Two of these are the long sides of a rock crusher's welded frame; 40 a year. Datum: x from the front edge, z from the foundation.

- Stands on feet 88.9 thick.
- Bearing saddle at x 2,245, z 2,095: 904 wide to 190 below, narrowing to 460 wide at 420 below; corner radii 60 and 100; rim 88.9 thick, bevelled on both faces.
- End walls at x 415 and 2,886; rear ribs end at x 3,334.
- Deck top z 2,150 as far as x 600; side flanges' top z 2,095.
- M30 liner bolts: (912, 1,802), (1,143, 1,160), (1,041, 742), (928, 228).
- Grease gun, 100 across: (1,679, 424), (2,494, 900).
- Parking bar of 60: (1,578, 875).
- Hand access of 240: (3,075, 1,832).
- Cable bush of 25: (3,385, 1,621).

Each plate ties the walls together with 0.93 MN, and 3.3 MN in a rare overload. Outdoors, dusty.

The plate is a tie between two walls with a bearing let into its top edge. I make it 88.9 mm thick, like the saddle's rim, so the seam round the saddle lies flush on both faces. The weakest section runs through the rear grease hole, where about 1,490 mm of height is left: 0.93 MN / (1,490 x 88.9) is 7 MPa, and 25 MPa in the overload. That is mean tension; bending comes on top, and the margin is there for it.

S355 welds soundly at this thickness if it is preheated to 100 to 150 °C; welded cold, it may crack beside the seams. The outline is milled from plate, because the saddle's pocket must fit a casting all round and the other edges locate feet and deck. The step in the top edge at x 600 has a radius of 25 in its inner corner, because the cutter can't make a sharp one; nothing seats there. The rear edge lies at x 3,450, 116 mm past the ribs, so the cable hole has metal round it.

All holes go straight through, so one plate serves both sides: 33 mm for the liner bolts, 120 for the grease gun, 65 for the bar, 240 for the hand and 25 for the bush.

The model, in FreeCAD:

```python
"""Side plate, drawn lying down: x runs from the front edge, y is the brief's z, up from the foundation, and z = 0 is the middle of the thickness."""

import FreeCAD as App
import Part
from FreeCAD import Vector
from math import cos, radians, sin, tan

SHIM_T = 9.53
RIB_T = 38.1
SIDE_T = 88.9
WALL_T = 152.4
FRAME_L, FRAME_H, INSIDE = 3450, 2150, 660
OUTSIDE = INSIDE + SIDE_T
SHAFT_X, SHAFT_Z = 2245, 2095
SETBACK = 120
FOOT_T = SIDE_T
TOP_PLATE_X = 600
TOP_STEP_R = 25  # for the milling cutter, in the inner corner where the top edge steps down
FRONT_X = 415
RIB_W = FRONT_X - SETBACK
RIB_PITCH = 400
HAND_HOLE = (3075, 1832)
HAND_HOLE_D = 240
SADDLE_EAR = 130
SADDLE_DROP = 420
SADDLE_FOOT = 230
SADDLE_KNEE_R = 60
SADDLE_FOOT_R = 100
REAR_RIB_Z = 440
REAR_H = REAR_RIB_Z + 3 * RIB_PITCH
BED_DEPTH = 5
GREASE_HOLE_D = 120
EAR_X = 452
PROBE_Y = 800
CABLE_STAND, CABLE_Z = PROBE_Y - OUTSIDE, REAR_H - RIB_T / 2
CABLE_HOLE = 25
THROW = 18
JAW_ANGLE = 27
PARK_AT = (20, -1390)
PARK_HOLE_D = 65
PARK_SWING = 2.5
UPPER_CHEEK_BOLTS, LOWER_CHEEK_BOLTS = ((912, 1802), (1143, 1160)), ((1041, 742), (928, 228))
TOGGLE_AT, TOGGLE_L, TOGGLE_RISE, SEAT_RISE = (300, -1700), 800, 30, 32
SEAT_PORT_X = -72
BLOCK_BACK = 420
SHIMS = 4  # they stand between the toggle's rear block and the rear end wall, and so help to place that wall
SETTING = SHIMS * SHIM_T
CLEAR = {6: 6.6, 8: 9, 12: 13.5, 16: 17.5, 20: 22, 24: 26, 30: 33, 36: 39, 48: 52}


def slanted(origin, angle, u, v=0):
    """The point u along and v across a line that leaves origin at angle."""
    c, s = cos(radians(angle)), sin(radians(angle))
    return (origin[0] + u * c - v * s, origin[1] + u * s + v * c)


SHAFT_AT = (SHAFT_X, SHAFT_Z)
CRANK_AT = (SHAFT_X, SHAFT_Z + THROW)
BLOCK_ANGLE = 180 + SEAT_RISE
KNEE_AT = slanted(CRANK_AT, -JAW_ANGLE, *TOGGLE_AT)
BLOCK_X, BLOCK_Z = slanted(KNEE_AT, TOGGLE_RISE, TOGGLE_L)
REAR_X = BLOCK_X + BLOCK_BACK + SETTING
REAR_FACE = REAR_X - BED_DEPTH
REAR_BACK = REAR_FACE + WALL_T
REAR_EDGE = REAR_BACK + RIB_W
CABLE_AT = (REAR_EDGE + CABLE_STAND, CABLE_Z)
GREASE_HOLES = slanted(KNEE_AT, SEAT_RISE, SEAT_PORT_X), slanted((BLOCK_X, BLOCK_Z), BLOCK_ANGLE, SEAT_PORT_X)
PARK_HOLE = slanted(SHAFT_AT, -JAW_ANGLE - PARK_SWING, *PARK_AT)


def outline(corners):
    """A face through corners (u, v) or (u, v, radius), the first of them sharp."""
    points = [Vector(c[0], c[1], 0) for c in corners]
    edges = []
    last = points[0]
    for i in range(1, len(corners)):
        corner = points[i]
        if len(corners[i]) == 3:
            radius = corners[i][2]
            back = (points[i - 1] - corner).normalize()
            ahead = (points[(i + 1) % len(points)] - corner).normalize()
            half = back.getAngle(ahead) / 2
            start = corner + back * (radius / tan(half))
            middle = corner + (back + ahead).normalize() * (radius / sin(half) - radius)
            end = corner + ahead * (radius / tan(half))
            edges.append(Part.LineSegment(last, start).toShape())
            edges.append(Part.Arc(start, middle, end).toShape())
            last = end
        else:
            edges.append(Part.LineSegment(last, corner).toShape())
            last = corner
    edges.append(Part.LineSegment(last, points[0]).toShape())
    return Part.Face(Part.Wire(edges))


def saddle_corners(x=0, z=0):
    """The saddle's outline in the side plate, from its rear top corner round below to the front."""
    rear = [(EAR_X, 0), (EAR_X, -SADDLE_EAR - SADDLE_KNEE_R, SADDLE_KNEE_R), (SADDLE_FOOT, -SADDLE_DROP, SADDLE_FOOT_R)]
    return [(x + u, z + v, *r) for u, v, *r in rear] + [(x - u, z + v, *r) for u, v, *r in rear[::-1]]


def hole(at, diameter):
    """A cylinder through the plate's thickness."""
    return Part.makeCylinder(diameter / 2, SIDE_T, Vector(at[0], at[1], -SIDE_T / 2))


SIDE_CORNERS = [(0, FOOT_T), (FRAME_L, FOOT_T), (FRAME_L, SHAFT_Z), *saddle_corners(*SHAFT_AT), (TOP_PLATE_X, SHAFT_Z, TOP_STEP_R), (TOP_PLATE_X, FRAME_H), (0, FRAME_H)]

plate = outline(SIDE_CORNERS).translated(Vector(0, 0, -SIDE_T / 2)).extrude(Vector(0, 0, SIDE_T))
holes = [hole(HAND_HOLE, HAND_HOLE_D)]
holes += [hole(at, CLEAR[30]) for at in UPPER_CHEEK_BOLTS + LOWER_CHEEK_BOLTS]
holes.append(hole(CABLE_AT, CABLE_HOLE))
holes += [hole(at, GREASE_HOLE_D) for at in GREASE_HOLES]  # each in line with a grease nipple inside the frame
holes.append(hole(PARK_HOLE, PARK_HOLE_D))  # a bar of 60, pushed through plates and jaw from the far side, holds the jaw forward while the toggle is changed

result = plate.cut(holes)
Part.show(result)
```
